Between two guide beams, 190 mm apart, a toothed belt drives a carriage; the gap below it needs a floor that keeps fingers and dirt out and carries two sensors. Take x from the frame's left end and y from the middle of the gap. Cross tubes 60 mm wide support the floor at x 30, 858, 1440 and 2022, each with an M5 thread on the middle line, and a plate supports its front part, up to y -52, from x 60 to 160. A guard stands at x 2153. The belt's tensioner is clamped through the floor to that plate by M8 screws at x 79 and 117, y -77. The sensors sit at (1728, 22) and (156, -17), on M3 screws 9.5 mm to either side, with a 3 mm lead going down; they read at 5 to 8 mm. The floor slides in from the left. 100 a year.

A flat strip is enough here, laser-cut from 1.5 mm DC01. It is 188 mm wide, so it slides in with 1 mm to spare at each beam, and 2152 mm long, ending 1 mm short of the guard.

The widest gap between tubes is 768 mm, and the plate supports only the front part of it. With its ends held, the strip sags at most 1.7 mm there under its own weight. One sensor stands near the end of that gap, the other in a shorter one, so each sinks less than 0.5 mm.

Four 6.6 mm holes take the M5 screws and allow for a welded frame. Two 9 mm holes let the tensioner's M8 screws through, so the plate below takes the belt's pull and the sheet is only clamped.

The sensors' M3 threads are clinch nuts in 4.2 mm holes, because 1.5 mm holds too few turns. A 7 mm hole under each sensor passes its lead.

The part in build123d (millimetres):

```python
"""Trough sheet."""

from build123d import *

RIGHT = (1, 0, 0)
BACK = (0, 1, 0)
UP = (0, 0, 1)
BOTH = (-1, 1)
CUT = Mode.SUBTRACT
STANDING = (Align.CENTER, Align.CENTER, Align.MIN)
T15 = 1.52
CLEAR = {3: 3.4, 4: 4.5, 5: 5.5, 6: 6.6, 8: 9}
CLINCH = {3: (4.2, 6.3, 1.5), 4: (5.4, 7.9, 2), 5: (6.4, 8.7, 2), 6: (8.7, 11, 4)}  # shank, body, height
LENGTH = 2360
DEPTH = 1030
TUBE = 60
POST_X = (TUBE / 2, LENGTH / 2, LENGTH - TUBE / 2)
BEARER_X = (858, 1440, 2022)
TABLE_DEEP = 680
BEAM_W = 80
TROUGH_FRONT, TROUGH_W, TROUGH_L = TABLE_DEEP + BEAM_W, DEPTH - TABLE_DEEP - 2 * BEAM_W, 2152
TROUGH_Y = TROUGH_FRONT + TROUGH_W / 2
TROUGH_SCREWS = [(x, TROUGH_Y) for x in (POST_X[0], *BEARER_X)]
X_SWITCHES = ((1728, 877), (156, 838))
SWITCH_HOLE = 9.5
IDLER_X = 25
SLIDER_Y = 778
SLIDER_SCREWS = (54, 92)


def aim(at, z, x=None):
    """A place at a point, with its own z along z."""
    return Location(Plane(at, x_dir=x, z_dir=z))


def boss(d, spots, way, length, mode=Mode.ADD):
    with Locations(*[aim(spot, way) for spot in spots]):
        Cylinder(d / 2, length, align=STANDING, mode=mode)


def holes(d, spots, way, depth):
    """Through or flat-bottomed holes; at a thread's diameter they are tapped."""
    boss(d, spots, way, depth, CUT)


def oblong(w, h, r=0, spots=((0, 0),)):
    with BuildSketch(mode=Mode.PRIVATE) as shape:
        with Locations(*spots):
            if r >= min(w, h) / 2:
                SlotOverall(max(w, h), min(w, h), rotation=0 if w > h else 90)
            elif r:
                RectangleRounded(w, h, r)
            else:
                Rectangle(w, h)
    return shape.sketch


def prism(sketch, axis, start, end, mode=Mode.ADD):
    """Extrudes a sketch along an axis; it is drawn in (y, z), (x, z) or (x, y)."""
    plane, way = {"X": (Plane.YZ.offset(start), RIGHT), "Y": (Plane.XZ.offset(-start), BACK), "Z": (Plane.XY.offset(start), UP)}[axis]
    extrude(plane * sketch, amount=end - start, dir=way, mode=mode)


with BuildPart() as sheet:
    prism(oblong(TROUGH_L, TROUGH_W - 2, 2, [(TROUGH_L / 2, 0)]), "Z", 0, T15)
    holes(CLEAR[6], [(x, 0, 0) for x, _ in TROUGH_SCREWS], UP, T15)
    holes(CLEAR[8], [(IDLER_X + x, SLIDER_Y - TROUGH_Y, 0) for x in SLIDER_SCREWS], UP, T15)
    holes(CLINCH[3][0], [(x + s * SWITCH_HOLE, y - TROUGH_Y, 0) for x, y in X_SWITCHES for s in BOTH], UP, T15)
    holes(7, [(x, y - TROUGH_Y, 0) for x, y in X_SWITCHES], UP, T15)

result = sheet.part
```
